We need the pressure-tight body for the main camera of an underwater vehicle; 40 a year, for 200 m of fresh or salt water (2 MPa). Its datum is the centre of the rear face, which lies on a 5 mm plate. Three M4 screws come through that plate on a 26 mm radius, at 60°, 180° and 300°. At 0° on the same radius the plate has an 18 mm hole for an M10 x 1 cable penetrator with an 8 mm shank.

The camera stands on a 72 mm base with two M3 screws, 30 mm either side of the axis at 90°, and is 42.5 mm tall. At 0° a notch 12 mm wide, open to the base's edge, lets the cable up from the penetrator. In front, a window plugs in with a 75.9 mm spigot 6.5 mm long and its own O-ring, meant for a 76 mm bore; a ring with an M84 x 1 thread, 6.5 mm long, holds it. A clamp 12 mm wide, bored 84 mm, grips the body 36 to 48 mm from the rear face.

A one-piece cup leaves only the window and the penetrator to seal, so it is turned from solid 6061-T6 bar and anodised black.

Depth adds up from the contents: 42.5 mm of camera, 1 mm of air and 6.5 mm of spigot make 50. With a 12 mm floor, the body is 62 mm long.

The floor is thick because of its threads. The M4 holes are blind and leave 1.5 mm to the dry side, so their depth must be held. Bending is mild, about 1.24 x 2 x 38² / 12² = 25 MPa.

Between the 76 mm bore and the 84 mm outside the wall is 4 mm. The relief behind the front thread cuts it to 3.2 mm, where the hoop stress is 26 MPa. That thread takes the front 9 mm only, so the clamp sits on a plain cylinder. A chamfer at the mouth leads the window's O-ring in.

The model, in CadQuery:

```python
"""Main housing."""

from math import cos, radians, sin
import cadquery as cq

PITCH = {3: 0.5, 4: 0.7, 5: 0.8, 6: 1}
GLAND_THREAD = 10
D, LENGTH, FLOOR, GLAND = 84, 62, 12, 26
EYE_WALL = 4
MAIN_SCREWS = [(26 * cos(radians(a)), 26 * sin(radians(a))) for a in (60, 180, 300)]
MAIN_MODULE_SCREWS = [(0, -30), (0, 30)]


def section(points):
    """Half section of a turned piece from (diameter, z)."""
    return cq.Workplane("XZ").polyline([(d / 2, z) for d, z in points]).close()


def tapped(m, length):
    """What the drill and tap take away, upwards from the origin."""
    pitch = PITCH[m]
    d, depth = round(m - pitch, 1), length + 2 * pitch
    points = [(0, 0), (m, 0), (m, length), (d, length), (d, depth), (0, depth + 0.3 * d)]
    return section(points).revolve(360, (0, 0, 0), (0, 1, 0))


bore = D - 2 * EYE_WALL
points = [
    (0, FLOOR), (0, 0), (D - 2, 0), (D, 1),
    (D, LENGTH - 11), (D - 1.6, LENGTH - 11), (D - 1.6, LENGTH - 9), (D, LENGTH - 9),
    (D, LENGTH - 0.7), (D - 1.4, LENGTH), (bore + 1, LENGTH), (bore, LENGTH - 1), (bore, FLOOR),
]

part = section(points).revolve(360, (0, 0, 0), (0, 1, 0))
part = part.cut(cq.Workplane("XY").center(GLAND, 0).circle(GLAND_THREAD / 2).extrude(FLOOR))

rear = tapped(4, 8.1)
for x, y in MAIN_SCREWS:
    part = part.cut(rear.translate((x, y, 0)))

inside = tapped(3, 6.5).mirror("XY")
for x, y in MAIN_MODULE_SCREWS:
    part = part.cut(inside.translate((x, y, FLOOR)))

result = part
```
